Needed 20,000 times a year, this loose block belongs to a toddler's sorting box and passes through a regular pentagonal opening in a 12 mm board. The opening's corners lie on a 20 mm radius about the block's axis before they are rounded to R3. The same box has a regular octagonal opening, 36 mm across its flats, which must refuse this block; and the block, which will be chewed and thrown indoors, must not go wholly into a small parts gauge of 31.7 mm bore.

The octagonal opening decides the fit. Its flats are 18 mm from its centre. With 1.4 mm of play a side the pentagon's rounded corners would lie at 17.9 mm and slip through. With 0.7 mm they lie at 18.6 mm and are stopped, while the block still enters its own opening freely and can tilt by about 6° in the 12 mm board.

That makes the block 35.6 mm wide and 34.1 mm high, with corners of R2.3. At 33 mm long it exceeds the 31.7 mm bore in every direction.

The material is beech, hard enough for teeth and falls. One outline along the whole length lets many blocks be routed from one board in a single set-up, which matters at this number. A sanding drum then rounds the ends to R0.8, and paint follows. Paint makes the block slightly larger, so the coat has to stay thin against the 0.7 mm gap.

The part in FreeCAD (millimetres):

```python
"""Pentagon block."""

from math import cos, radians, sin
import FreeCAD as App
import Part
from FreeCAD import Vector

corner_r = 3                                # one radius for the corners of all openings
pentagon_r = 20
block_l = 33                                # too long to slip through an opening sideways
block_r = 0.8                               # the ends, as the sanding drum rounds them
close_play = 0.7                            # for the compact blocks, which would pass wrong openings if smaller


def polar(r, angle):
    """A point at this angle, counted anticlockwise from straight up."""
    return Vector(-r * sin(radians(angle)), r * cos(radians(angle)), 0)


def is_upright(edge):
    """Whether the edge runs from one end of the block to the other."""
    return abs(edge.Vertexes[0].Z - edge.Vertexes[-1].Z) > block_l / 2


block_corner = pentagon_r - close_play / cos(radians(36))

points = [polar(block_corner, 72 * i) for i in range(5)]
outline = Part.makePolygon(points + points[:1])
block = Part.Face(outline).extrude(Vector(0, 0, block_l))
block = block.makeFillet(corner_r - close_play, [e for e in block.Edges if is_upright(e)])
result = block.makeFillet(block_r, [e for e in block.Edges if not is_upright(e)])

Part.show(result)
```
